What the user holds, turns and reads on a fine metering valve. Heights are from the lower end of the fixed scale barrel, valve shut.

The barrel is 17.5 mm across and 12.2 mm high. It has an upright index line and a tick for each turn; the first, zero, is at 3.9 mm, and this piece's lower edge must point to them. A bushing, 15.95 mm across, stands from 13.2 to 33.2 mm and takes the torque. Its groove, 15.2 mm across, spans 24.1 to 30.7 mm.

The piece rises 0.635 mm a turn for six turns. We want at least 20 divisions a turn. Torque reaches 0.57 N·m, and fingers should need no more than 50 N. Keep within 32 mm across and below 62 mm when shut. It must come off with one key for panel fitting and go back at the same zero. Indoor use, bare hands. Annual quantity 3,000.

Fifty newtons at 0.57 N·m needs a radius of at least 11.4 mm. I take 25.9 mm across, which gives 44 N, with a diamond knurl 0.35 mm deep for grip.

Below the knurl a 22 mm skirt, bored 18 mm, runs over the barrel with 0.25 mm to spare. Its lower end is bevelled to 19.4 mm, which brings the scale close to the barrel's index line. The bevel has 25 divisions, each worth 0.0254 mm of lift. Every fifth is longer, and zero runs on up the skirt.

Overall height is 41 mm. The 16 mm bore fits the bushing and ends 2.7 mm above it, so the handle's height can be set to the zero tick. One 1/4-28 set screw, 23.5 mm above the handle's own lower edge, bears in the middle of the bushing's groove.

I turn it from 303 bar, a free-cutting grade, and finish it in matt chrome, which resists wear from hands and doesn't glare.

The model, in CadQuery:

```python
"""Handle. Heights are from its own lower edge, 3.9 mm above the barrel's lower end when the valve is shut."""

from math import cos, radians, sin, tan
import cadquery as cq

SET_SCREW = (6.35, 0.907, 4.8, 3.18)  # 1/4-28 x 3/16
EDGE = 0.3
POINT = 118  # drill point, which shapes the end of the bore
SLOPE = tan(radians(90 - POINT / 2))
MARK = 0.15  # depth of the engraved 90 degree lines
BUSHING_D = 16
HANDLE_D, HANDLE_H, HANDLE_EDGE, KNURL_FROM = 25.9, 41, 0.8, 18.2
KNURL_TO, KNURL_TEETH, KNURL_ROWS, KNURL_DEPTH = HANDLE_H - HANDLE_EDGE, 60, 20, 0.35
SKIRT_D, SKIRT_H, BEVEL_D, BEVEL_H = 22, 16.8, 19.4, 4.4
DIVISIONS, TICK_L = 25, 3
LONG_TICK_L, LONG_EVERY, ZERO_LINE_TO = 4.2, 5, 8.5
SKIRT_BORE, SKIRT_DEPTH, HANDLE_DEPTH, HANDLE_SCREW_AT, HANDLE_SCREW_TURN = 18, 11, 32, 23.5, 216
HANDLE = [(BEVEL_D / 2, 0), (SKIRT_D / 2, BEVEL_H), (SKIRT_D / 2, SKIRT_H), (HANDLE_D / 2, KNURL_FROM),
          (HANDLE_D / 2, HANDLE_H - HANDLE_EDGE)]
HANDLE_TOP = [(HANDLE_D / 2 - HANDLE_EDGE, HANDLE_H)]
HANDLE_BORE = [(SKIRT_BORE / 2, 0), (SKIRT_BORE / 2, SKIRT_DEPTH), (BUSHING_D / 2, SKIRT_DEPTH + 1), (BUSHING_D / 2, HANDLE_DEPTH)]


def turned(outline):
    """Revolves an outline, closed to the axis at both ends, about the plane's upright axis."""
    ends = [(0, z) for r, z in (outline[-1], outline[0]) if r]
    return cq.Workplane("XZ").polyline(outline + ends).close().revolve(360, (0, 0, 0), (0, 1, 0))


def cross_hole(d, z, turn=0):
    return (
        cq.Workplane("XZ", origin=(0, 0, z))
        .circle(d / 2)
        .extrude(HANDLE_D)
        .rotate((0, 0, 0), (0, 0, 1), turn)
    )


def engrave(start, end, normal):
    """A straight V line between two points of a face."""
    way = cq.Vector(end) - cq.Vector(start)
    return (
        cq.Workplane(cq.Plane(origin=start, xDir=normal, normal=way))
        .polyline([(-MARK, 0), (MARK, 2 * MARK), (MARK, -2 * MARK)])
        .close()
        .extrude(way.Length)
    )


def tick(k):
    """Both ends of a division on the handle's bevel, and the bevel's normal there."""
    turn, lean = radians(k * 360 / DIVISIONS), (SKIRT_D - BEVEL_D) / 2 / BEVEL_H
    out = cq.Vector(sin(turn), -cos(turn), 0)
    ends = [out * (BEVEL_D / 2 + z * lean) + cq.Vector(0, 0, z)
            for z in (-EDGE, TICK_L if k % LONG_EVERY else LONG_TICK_L)]
    return *ends, (out - cq.Vector(0, 0, lean)).normalized()


def knurl_section(row):
    z = KNURL_FROM + row * (KNURL_TO - KNURL_FROM) / KNURL_ROWS
    points = []
    for k in range(2 * KNURL_TEETH):
        r, turn = HANDLE_D / 2 - KNURL_DEPTH * ((k + row) % 2), radians(k * 180 / KNURL_TEETH)
        points.append(cq.Vector(r * cos(turn), r * sin(turn), z))
    return cq.Wire.makePolygon(points, close=True)


# diamond knurl: crests and roots change places from row to row
knurl = cq.Solid.makeLoft([knurl_section(row) for row in range(KNURL_ROWS + 1)], True)

skirt = turned(HANDLE[:-1])
for k in range(DIVISIONS):
    skirt = skirt.cut(engrave(*tick(k)))
skirt = skirt.cut(engrave((0, -SKIRT_D / 2, BEVEL_H - 1), (0, -SKIRT_D / 2, ZERO_LINE_TO), (0, -1, 0)))

result = (
    cq.Workplane(obj=knurl)
    .union(skirt)
    .union(turned(HANDLE[-1:] + HANDLE_TOP))
    .cut(turned(HANDLE_BORE + [(0, HANDLE_DEPTH + BUSHING_D / 2 * SLOPE)]))
    .cut(cross_hole(SET_SCREW[0], HANDLE_SCREW_AT, HANDLE_SCREW_TURN))
)
```
